This plate holds the punches of a flange-stamping die in line, against a hard backing plate under the upper shoe. From the tool's centre, x along the strip, it takes 12.99 mm shanks at (-55, ±35) and (0, ±35), a 31.99 mm one at (-55, 0) and 16.02 mm guide pins at (±95, ±130), with 5 mm high heads of 16, 35 and 19 mm, and at (55, 0) a headless oval punch, 95.76 x 51.76 mm, long side across the strip, which the stripper centres before its screws are tightened; 30.7 mm springs pass at (±52, ±92), (±92, ±40) and (0, ±68), and the shoe has 12 mm dowels at (0, ±100) and M10 threads at (±40, ±132) and (±105, ±88). It must come off from below for sharpening, fit in 42 mm of height and hold 4.9 kN of stripping pull on the largest head; 20 a year.

Cutting force goes from the punches straight into the backing plate, so the holder only locates them and holds the headed ones against stripping. The largest head bears on a ring of 158 mm²: 4,900 / 158 = 31 MPa. Soft C45 is enough, and its seats are finished without any distortion from hardening.

The plate is milled, 250 x 305 x 29 mm. Under the 5 mm head recesses 24 mm of bore is left to keep each shank upright. The 13 and 32 mm seats are 0.01 mm larger than the shanks, so punches push out by hand; the 16 mm seats grip the guide pins by 0.02 mm. The oval window leaves 0.03 mm a side, which lets the stripper centre that punch.

Screw heads sit in 14 mm deep counterbores on the working face, so the holder comes off from below. Its dowel holes are 12.02 mm, so the dowels stay in the shoe.

CAD program (FreeCAD, mm):

```python
"""Punch holder. Screwed on from the working face (z = 0), so that it comes off from below with the upper shoe in place."""

import math

import FreeCAD as App
import Part
from FreeCAD import Vector


def four(x, y):
    return [(-x, -y), (x, -y), (x, y), (-x, y)]


def two(x, y):
    return [(x, -y), (x, y)]


CLEAR = {8: 9, 10: 11, 12: 13.5}
CBORE = {8: 15, 10: 18, 12: 20}
CBORE_DEPTH = 14
EDGE = 1  # chamfer on the plate's upright corners
SHEET = 1.5
CLEARANCE = 0.08 * SHEET  # a side
FLANGE_R = 26
FLANGE_END_R = 13
FLANGE_HOLE_Y = 35
FLANK = math.asin((FLANGE_R - FLANGE_END_R) / FLANGE_HOLE_Y)
FEED = 55
BORE_PLACE = [(-FEED, 0)]  # station 1, piercing
PIERCE_PLACES = two(-FEED, FLANGE_HOLE_Y)
PILOT_PLACES = two(0, FLANGE_HOLE_Y)  # station 2, pilots
BLANK_X = FEED  # station 3, blanking
PLATE_L = 305
PLATE_W = 250
HOLDER_T = 29
STACK_SCREWS = four(40, 132) + four(105, 88)  # M10
STACK_DOWELS = two(0, 100)
DOWEL_D = 12
PUSH_FIT = 0.02
PINS = four(95, 130)
PIN_D = 16
HEAD_STEP = 3
HEAD_H = 5
SHANK_D, BORE_SHANK_D = 13, 32
HOLDER_SEATS = [(PIERCE_PLACES + PILOT_PLACES, SHANK_D), (BORE_PLACE, BORE_SHANK_D), (PINS, PIN_D)]
LOOSE = 1
SEAT_PLAY = 0.03
BOLTS = four(52, 92) + four(92, 40)
DIE_SPRINGS = BOLTS + two(0, 68)
SPRING_HOLE = 32


def slab(width, length, thickness, corner=EDGE):
    """A plate on z = 0 with its upright corners broken."""
    body = Part.makeBox(width, length, thickness, Vector(-width / 2, -length / 2, 0))
    uprights = [e for e in body.Edges if e.BoundBox.ZLength > thickness / 2]
    return body.makeChamfer(corner, uprights)


def holes(body, places, d, z=0, depth=None):
    """Holes from the underside (z = 0), or from the top face at z; right through without a depth."""
    if depth is None:
        base, height = -1, HOLDER_T + 2
    else:
        base, height = (z - depth if z else 0), depth
    return body.cut([Part.makeCylinder(d / 2, height, Vector(x, y, base)) for x, y in places])


def counterbored(body, places, m, z=0, depth=CBORE_DEPTH):
    body = holes(body, places, CLEAR[m])
    return holes(body, places, CBORE[m], z, depth)


def flange_outline(offset, x=BLANK_X):
    """The flange's outline, grown by offset, as a face on z = 0."""
    r, end = FLANGE_R + offset, FLANGE_END_R + offset
    arcs = []
    # centre y, radius, middle angle, half the angle swept
    for y, radius, middle, half in [
        (0, r, 0, FLANK),
        (FLANGE_HOLE_Y, end, math.pi / 2, math.pi / 2 - FLANK),
        (0, r, math.pi, FLANK),
        (-FLANGE_HOLE_Y, end, 3 * math.pi / 2, math.pi / 2 - FLANK),
    ]:
        arcs.append([
            Vector(x + radius * math.cos(t), y + radius * math.sin(t), 0)
            for t in (middle - half, middle, middle + half)
        ])
    edges = []
    for arc, following in zip(arcs, arcs[1:] + arcs[:1]):
        edges.append(Part.Arc(*arc).toShape())
        edges.append(Part.LineSegment(arc[2], following[0]).toShape())
    return Part.Face(Part.Wire(edges))


holder = slab(PLATE_W, PLATE_L, HOLDER_T)
holder = holder.cut(flange_outline(SEAT_PLAY - CLEARANCE).extrude(Vector(0, 0, HOLDER_T)))
for places, d in HOLDER_SEATS:
    holder = holes(holder, places, d)
    holder = holes(holder, places, d + HEAD_STEP + LOOSE, HOLDER_T, HEAD_H)
holder = holes(holder, DIE_SPRINGS, SPRING_HOLE)
holder = holes(holder, STACK_DOWELS, DOWEL_D + PUSH_FIT)
holder = counterbored(holder, STACK_SCREWS, 10)

result = holder
Part.show(result)
```
